This is the moving trailing edge of a drone's right wing. Its datum is the hinge axis at the inboard face of a 560 mm long opening. The axis is a 3 mm steel wire, held by the wing at both ends and by a knuckle 8 mm wide and 9 mm across, centred 285 mm out.

Ahead of the axis the wing leaves a round hollow, 11.4 mm in radius inboard and 6.6 outboard. The trailing edge lies 74 mm behind the axis inboard and 36 outboard, and is 1.2 mm thick. A 3 mm metal horn, centred 63 mm out, has an outline drawn taut round three circles: 4 mm in radius at the axis, 4 mm at 16 below it, and 3 mm at 20 behind and 6 below.

It swings 20 degrees each way. Air loads make 0.25 N m, but a stalled servo can pull 150 N at the horn. It sees rain and -20 to 40 °C, and we need 60 a year.

Low mass and a true aerofoil matter most, and the section tapers all the way. PA12 sintered hollow gives both. It is built standing on its inboard end, so every layer is a whole section.

The skin is 0.8 mm, closed by 1.5 mm end ribs and stiffened by two ribs of 1 mm. The nose is an arc about the hinge, so the gap to the wing stays 1 mm at every angle. The body is 558 mm long, which leaves 1 mm at each end.

The wire runs in a 3.3 mm bore, loose enough to turn and to draw out lengthwise. A slot 9 mm wide clears the knuckle, in a block left solid for the bore. The horn is bonded in a fitted slot of 3.2 mm within another solid block; its tail spreads the 150 N × 16 mm = 2.4 N m of a stalled servo. Holes of 5 mm through the ribs and both ends let the powder out.

CAD program (FreeCAD, mm):

```python
"""Right aileron, drawn as a left one and mirrored: x forward, y to the left, z up.

The origin is on the wing's spar axis, in the drone's middle plane; the brief's datum lies at x -85, y -1465, z -5.5.
"""

import math
import FreeCAD as App
import Part
from FreeCAD import Vector

Y = Vector(0, 1, 0)
SIDES = (1, -1)                             # upper skin, lower skin
BOND, SLIP = 0.2, 0.3                       # on the diameter of a bonded seat, and of one that slides together
ROOT, TIP = (90, 280), (50, 170)
THICKNESS, CAMBER, CAMBER_AT, TRAILING_EDGE = 0.135, 0.04, 0.4, 1.2
BREAK_Y = 1010
TIP_Y = 2039
SKIN = 0.8
RIB = 1.0
END_RIB = 1.5
HINGE_X, HINGE_Z, HINGE_D = -85, -5.5, 3
AILERON_Y, KNUCKLE_Y, AILERON_GAP = (1465, 2025), 1750, 1
ARM, ARM_Z = 16, (1.5, 4.5)                 # servo arms, horns and levers have one length
SERVO_Y = 1525                              # the aileron servo's top face
HORN_T, HORN_EYES = 3, ((0, 0, 4), (0, -ARM, 4), (-20, -6, 3))      # x, z, radius


def half_thickness(u, ratio):
    """A four-digit NACA section's half thickness, in chords, u chords behind its nose."""
    return 5 * ratio * (0.2969 * math.sqrt(u) - 0.126 * u - 0.3516 * u ** 2 + 0.2843 * u ** 3 - 0.1036 * u ** 4)


def mean_line(u):
    return CAMBER * (1 - ((u - CAMBER_AT) / (CAMBER_AT if u < CAMBER_AT else 1 - CAMBER_AT)) ** 2)


def surface(lead, chord, s, wall=0.0):
    """The point (x, z) that lies s squared chords behind the nose, on top if s is positive. The mean line runs through spar and hinge."""
    spar, hinge = (mean_line((lead - x) / chord) * chord for x in (0, HINGE_X))

    def point(s):
        u = s * s
        x, thick = lead - u * chord, half_thickness(u, THICKNESS) * chord + u * TRAILING_EDGE / 2
        mean = mean_line(u) * chord - spar + x * (HINGE_Z - hinge + spar) / HINGE_X
        return x, mean + math.copysign(thick, s)

    (x, z), a, b = point(s), point(s - 1e-4), point(s + 1e-4)
    return x - wall * (b[1] - a[1]) / math.dist(a, b), z + wall * (b[0] - a[0]) / math.dist(a, b)


def planform(y):
    """Leading edge and chord of the wing at y: parallel to the break, tapered beyond."""
    f = max(y - BREAK_Y, 0) / (TIP_Y - BREAK_Y)
    return tuple(a + (b - a) * f for a, b in zip(ROOT, TIP))


def hinge_radius(y):
    """Half the wing's thickness at the aileron's hinge."""
    lead, chord = planform(y)
    return surface(lead, chord, math.sqrt((lead - HINGE_X) / chord))[1] - HINGE_Z


def spline(points):
    curve = Part.BSplineCurve()
    curve.interpolate(points)
    return curve.toShape()


def line(a, b):
    return Part.LineSegment(a, b).toShape()


def aileron_line(y, wall=0.0):
    """The aileron's outline at y: the wing's rear, and a round nose about the hinge."""
    lead, chord = planform(y)
    first, last = (lead - HINGE_X) / chord, 0.94 if wall else 1
    skins = [[surface(lead, chord, side * math.sqrt(first + (last - first) * k / 4), wall) for k in range(5)] for side in SIDES]
    top, low = ([Vector(x, y, z) for x, z in skin] for skin in skins)
    nose = Part.Arc(low[0], Vector(HINGE_X + hinge_radius(y) - wall, y, HINGE_Z), top[0]).toShape()
    return Part.Wire([spline(top), line(top[-1], low[-1]), spline(low[::-1]), nose])


def slab(x, y, z):
    """A block between two values on each axis."""
    return Part.makeBox(*(abs(b - a) for a, b in (x, y, z)), Vector(*(min(v) for v in (x, y, z))))


def about(middle, size):
    return middle - size / 2, middle + size / 2


def bore(at, way, d, length, lead=0.5):
    """A seat with a lead-in at its mouth."""
    return [Part.makeCone(d / 2 + lead, d / 2, lead, at, way),
            Part.makeCylinder(d / 2, length - lead, at + way * lead, way)]


HORN_Y = SERVO_Y + ARM_Z[0]


def ribs(stations):
    """What stays solid inside: a rib at each station."""
    return [slab(about(0, 500), about(y, RIB), about(0, 80)) for y in stations]


def way(x, z, d, y0, y1):
    return Part.makeCylinder(d / 2, y1 - y0, Vector(x, y0, z), Y)


def horn_slot():
    """The horn's seat, open downwards: drawn taut over the hinge eye and the rear eye."""
    (x0, z0, r0), (x1, z1, r1) = ((x, z, r + BOND / 2) for x, z, r in (HORN_EYES[0], HORN_EYES[2]))
    y = HORN_Y - BOND / 2
    tangent = (math.atan2(z1 - z0, x1 - x0) - math.acos((r0 - r1) / math.hypot(x1 - x0, z1 - z0))) % math.tau

    def at(x, z):
        return Vector(HINGE_X + x, y, HINGE_Z + z)

    def front(a):
        return at(x0 + r0 * math.cos(a), z0 + r0 * math.sin(a))

    def rear(a):
        return at(x1 + r1 * math.cos(a), z1 + r1 * math.sin(a))

    low_front, low_rear = at(x0 + r0, -ARM), at(x1 - r1, -ARM)
    outline = Part.Wire([
        line(low_front, front(0)),
        Part.Arc(front(0), front(tangent / 2), front(tangent)).toShape(),
        line(front(tangent), rear(tangent)),
        Part.Arc(rear(tangent), rear((tangent + math.pi) / 2), rear(math.pi)).toShape(),
        line(rear(math.pi), low_rear),
        line(low_rear, low_front),
    ])
    return Part.Face(outline).extrude(Y * (HORN_T + BOND))


def make_left_aileron():
    y0, y1 = AILERON_Y[0] + AILERON_GAP, AILERON_Y[1] - AILERON_GAP
    room = Part.makeLoft([aileron_line(y, SKIN) for y in (y0 + END_RIB, y1 - END_RIB)], True, True)
    room = room.cut(ribs((1640, 1885)) + [
        slab((HINGE_X - 28, 0), about(HORN_Y + HORN_T / 2, 9), about(0, 60)),
        slab((HINGE_X - 9, 0), about(KNUCKLE_Y, 14), about(0, 60)),
    ])
    aileron = Part.makeLoft([aileron_line(y) for y in (y0, y1)], True, True)
    aileron = aileron.cut(room)
    aileron = aileron.cut(slab((HINGE_X - 6.5, 0), about(KNUCKLE_Y, 9), about(0, 60)))
    aileron = aileron.cut(horn_slot())
    aileron = aileron.cut(bore(Vector(HINGE_X, y1, HINGE_Z), -Y, HINGE_D + SLIP, y1 - y0) + [
        way(HINGE_X - 14, HINGE_Z - 2, 5, HORN_Y + 20, y1),
        way(HINGE_X - 14, HINGE_Z - 2, 5, y0, y0 + 5),
    ])
    return aileron.removeSplitter()


left = make_left_aileron()

result = left.mirror(Vector(0, 0, 0), Y)
Part.show(result)
```
